In a flat seamer, a swinging carrier brings a cover thread across the front of four needles. Your hook takes that thread, draws it aside and holds the loop while needles descend into it.

The hook sits on an upright 3.97 mm shaft that swings it about 20 degrees, 4,200 times a minute. From the shaft's axis, the needles stand 16 to 21 mm away in a row about 22 degrees off radial, each 0.75 mm thick; when they are down, their shanks, up to 1.52 mm thick, reach the hook's height. The hook works from behind the row and must reach round its outer end. With the needles down, the carrier offers the thread about 31 mm from the axis.

Heights are from the face of the foot just above the hook. The shaft ends 5.7 mm below it, the carrier's underside is 5.3 mm below, and a moving knife's top is 7.5 mm below. The fitter must be able to set the hook's angle. Make 300 a year.

Between knife and carrier there are only 2.2 mm, so the blade is 1.3 mm thick, with 0.5 mm free below and 0.4 mm above.

A straight arm runs out behind the needles and tapers from about 4 to 2 mm to keep its swinging mass low. At 29 to 31 mm radius it turns forward into a finger that passes outside the row. The finger's barb points back and reaches in to 25.7 mm, where it catches the thread, yet it clears the outer needle by 4 mm at any angle of swing.

The hub is much taller than the blade, 6.9 mm, so that it grips the shaft and has room for an M3 set screw. The screw bears on the round shaft, so the angle can be set freely.

I mill the hook from 42CrMo4, polish it and hard chrome it, because thread runs over it at every stitch. The barb's corners are rounded so that they don't cut the thread.

The part in OpenSCAD (millimetres):

```openscad
/* Hook. It reaches forward from behind the needles. When they are down, its barb takes the thread under the carrier's eye; it holds the bight back while the two near needles descend into it.

z points up; the foot's face above the hook is at z = SLEEVE_Z, and the shaft's axis stands at HOOK. */

$fn = 96;

END = 0.08;

HOOK = [-8, 16.5];
HOOK_Z = 104;
BLADE_T = 1.3;
SLEEVE_Z = 111;

ARC_STEPS = 16;  // segments in each rounded corner of the blade

blade = [
    [3, -40, 0],
    [28.7, -81.3, 0.85],
    [28.9, -73, 10],
    [28.7, -65.3, 0.85],
    [26.7, -65.3, 0.85],
    [26.3, -68.9, 0.25],
    [25.7, -68.9, 0.25],
    [25.7, -64.5, 1],
    [30.6, -60, 0.6],
    [31, -73, 20],
    [30.7, -85.6, 1],
    [3, -127, 0]
];  // radius, angle, rounding

way = 135;  // from the shaft's axis towards the screw
swell = polar(HOOK, 2, way);

function polar(centre, r, angle) = centre + r * [cos(angle), sin(angle)];
function unit(v) = v / norm(v);

// Points of the corner p between its neighbours a and b, rounded with radius r
function corner(a, p, b, r) =
    r == 0 ? [p] :
    let (
        u = unit(a - p),
        v = unit(b - p),
        half = acos(u * v) / 2,
        centre = p + unit(u + v) * r / sin(half),
        start = p + u * r / tan(half) - centre,
        from = atan2(start[1], start[0]),
        turn = (cross(v, u) > 0 ? 1 : -1) * (180 - 2 * half)
    )
    [for (i = [0 : ARC_STEPS]) polar(centre, r, from + turn * i / ARC_STEPS)];

module rounded_polygon(points, roundings) {
    n = len(points);
    polygon([
        for (i = [0 : n - 1])
            each corner(points[(i + n - 1) % n], points[i], points[(i + 1) % n], roundings[i])
    ]);
}

module blade() {
    translate([0, 0, HOOK_Z])
        linear_extrude(BLADE_T)
            rounded_polygon([for (c = blade) polar(HOOK, c[0], c[1])], [for (c = blade) c[2]]);
}

// The boss: two circles joined by their tangents, thicker towards the screw
module boss() {
    translate([0, 0, HOOK_Z])
        linear_extrude(SLEEVE_Z - END - HOOK_Z)
            hull() {
                translate(HOOK) circle(3.7);
                translate(swell) circle(3.2);
            }
}

module bore() {
    translate([HOOK[0], HOOK[1], 100])
        cylinder(d = 4, h = 15);
}

// Threaded hole for the M3 set screw, from outside into the bore
module screw_hole() {
    translate([HOOK[0], HOOK[1], 108])
        rotate([0, 90, way])
            cylinder(d = 3, h = 10);
}

difference() {
    union() {
        blade();
        boss();
    }
    bore();
    screw_hole();
}
```
